Each rear wheel of a small racing robot has its own gearmotor, and this part holds it to the chassis plate. Two per robot, left and right: 2,000 a year.

Datum: plate top z = 0, gearbox face x = 0 with the wheel toward +x, shaft axis y = 0, z = 11.2.

- Gearbox: 16 mm diameter, behind the face, whose rim has a 0.5 mm chamfer; 6 mm pilot collar, 2 mm long; two M2 threads at y ±5.5, z 11.2.
- Plate: 3 mm thick, 3.2 mm holes at x -3.6, -14.8, -26; y ±10. With the drive in place, tools reach only from below.
- Encoder board on the wheel side, toward the nose: M2 hole 12 mm from the axis at z 14.6. Its three leads leave backward near z 7. Board and sensor stand 3.2 mm deep; the wheel begins at x = 7.
- Loads: 9.8 N up at the wheel, x = 12; 39 mN m about the shaft.
- Stay within y ±18.

A bent angle does the job: an upright for the gearbox and a foot on the plate. I cut it from 2 mm aluminium 5052, which bends well, then drill, tap, tumble and powder coat it with the threads masked.

At 2 mm the foot clears the gearbox by 1.2 mm, and the encoder's sensor stays 1.8 mm from the wheel. The flat of the gearbox's face reaches down to z = 3.7. A 2 mm inside radius would end at z = 4 and be 0.02 mm in its way, so the bend has 1.5 mm, and the upright is flat from z = 3.5. That is tighter than the sheet is thick, so I lay the bend across the grain. The six plate holes meet M3 threads in the foot, so no nut has to be held beside the gearbox. Each thread has four turns in a 5.4 mm round lobe, and the lobes join an 11 mm spine.

The upright has a 6.2 mm pilot hole. The encoder's screw hole and a 5 mm window for its leads are repeated on both sides of the axis, so one part serves left and right.

The wheel load bends the upright by 9.8 x 11 = 108 N mm. Across pilot and windows 20.3 mm of width remains: 108/(20.3 x 2²/6) = 8 MPa.

CAD program (build123d, mm):

```python
"""Motor bracket."""

import math
from build123d import *

SIDES = (1, -1)  # the two sides of the shaft axis, along y
M2_CLEAR = 2.2
M3_TAP = 3
WHEEL_D = 41
AXLE_Z = WHEEL_D / 2
PLATE_T, PLATE_Z = 3, 6.3
DECK_Z = PLATE_Z + PLATE_T
FACE_X = 41.5  # the gearbox's face from the robot's middle, like MB_SCREW_X; the part is drawn with this face at x = 0
MB_T, MB_BEND_R, MB_BEND_W, MB_W, MB_H, MB_HUMP_R, MB_CORNER = 2, 1.5, 24.4, 32, 17.4, 8.7, 1.2  # the bend ends below the flat of the gearbox's face
MB_SPINE_W, MB_LOBE_D, MB_LOBE_ROOT_R = 11, 5.4, 2  # the foot: a spine under the motor, with a round lobe to each screw
MB_AXIS = AXLE_Z - DECK_Z
MB_SCREW_X, MB_SCREW_PITCH, MB_SCREW_Y = 15.5, 11.2, 10  # tapped through the foot, four turns; the screws end flush
MB_SCREWS = [(MB_SCREW_X + k * MB_SCREW_PITCH, s * MB_SCREW_Y) for k in range(3) for s in SIDES]
ENCODER_Y, ENCODER_SCREW_H, WINDOW_H, WINDOW_D = 12, 14.6, 7.2, 5
FACE_SCREW_R = 5.5  # 16 mm gearmotor face: two M2 holes 11 apart
PILOT_D = 6
PILOT_PLAY = 0.2


def motor_foot_sketch():
    """It ends where the bend begins."""
    bars = sorted({x - FACE_X for x, y in MB_SCREWS})
    with BuildSketch() as foot:
        with Locations((bars[0], 0)):
            Rectangle(-bars[0], MB_SPINE_W, align=(Align.MIN, Align.CENTER))
        with Locations([(x, 0) for x in bars]):
            SlotCenterToCenter(2 * MB_SCREW_Y, MB_LOBE_D, rotation=90)
        with Locations((bars[-1], 0)):
            Rectangle(-bars[-1], MB_BEND_W, align=(Align.MIN, Align.CENTER))
        with Locations((-MB_BEND_R, 0)):
            Rectangle(MB_W, MB_W, align=(Align.MIN, Align.CENTER), mode=Mode.SUBTRACT)
        fillet([v for v in foot.vertices() if math.isclose(abs(v.Y), MB_SPINE_W / 2)], MB_LOBE_ROOT_R)
    return foot.sketch


def motor_wall_sketch():
    """The upright as it leaves the laser: across, and up from the plate."""
    root = MB_T + MB_BEND_R
    with BuildSketch() as wall:
        with Locations((0, root)):
            Rectangle(MB_W, MB_H - root, align=(Align.CENTER, Align.MIN))
        chamfer(wall.vertices().group_by(Axis.Y)[-1], MB_CORNER)
        with Locations((0, MB_AXIS)):
            Circle(MB_HUMP_R)
        with Locations((0, root)):
            Rectangle(MB_W, MB_H, align=(Align.CENTER, Align.MAX), mode=Mode.SUBTRACT)
        with Locations((0, MB_AXIS)):
            Circle((PILOT_D + PILOT_PLAY) / 2, mode=Mode.SUBTRACT)
        with Locations([(s * x, h) for s in SIDES for x, h in ((FACE_SCREW_R, MB_AXIS), (ENCODER_Y, ENCODER_SCREW_H))]):
            Circle(M2_CLEAR / 2, mode=Mode.SUBTRACT)
    return wall.sketch


def bend_sketch(centre, radius, thickness, quadrant):
    """A quarter ring: the section of a bend."""
    with BuildSketch() as bend:
        with Locations(centre):
            Circle(radius + thickness)
            Circle(radius, mode=Mode.SUBTRACT)
            Rectangle(10, 10, align=tuple(Align.MIN if q > 0 else Align.MAX for q in quadrant), mode=Mode.INTERSECT)
    return bend.sketch


with BuildPart() as bracket:
    extrude(motor_foot_sketch(), amount=MB_T)
    extrude(Plane.XZ * bend_sketch((-MB_BEND_R, MB_T + MB_BEND_R), MB_BEND_R, MB_T, (1, -1)), amount=MB_BEND_W / 2, both=True)
    extrude(Plane.YZ * motor_wall_sketch(), amount=MB_T, dir=(1, 0, 0))
    with BuildSketch(Plane.YZ):
        with Locations([(s * ENCODER_Y, WINDOW_H) for s in SIDES]):
            Circle(WINDOW_D / 2)
    extrude(amount=MB_T, both=True, mode=Mode.SUBTRACT)
    with Locations([(x - FACE_X, y, MB_T) for x, y in MB_SCREWS]):
        Hole(M3_TAP / 2, MB_T)

result = bracket.part
```
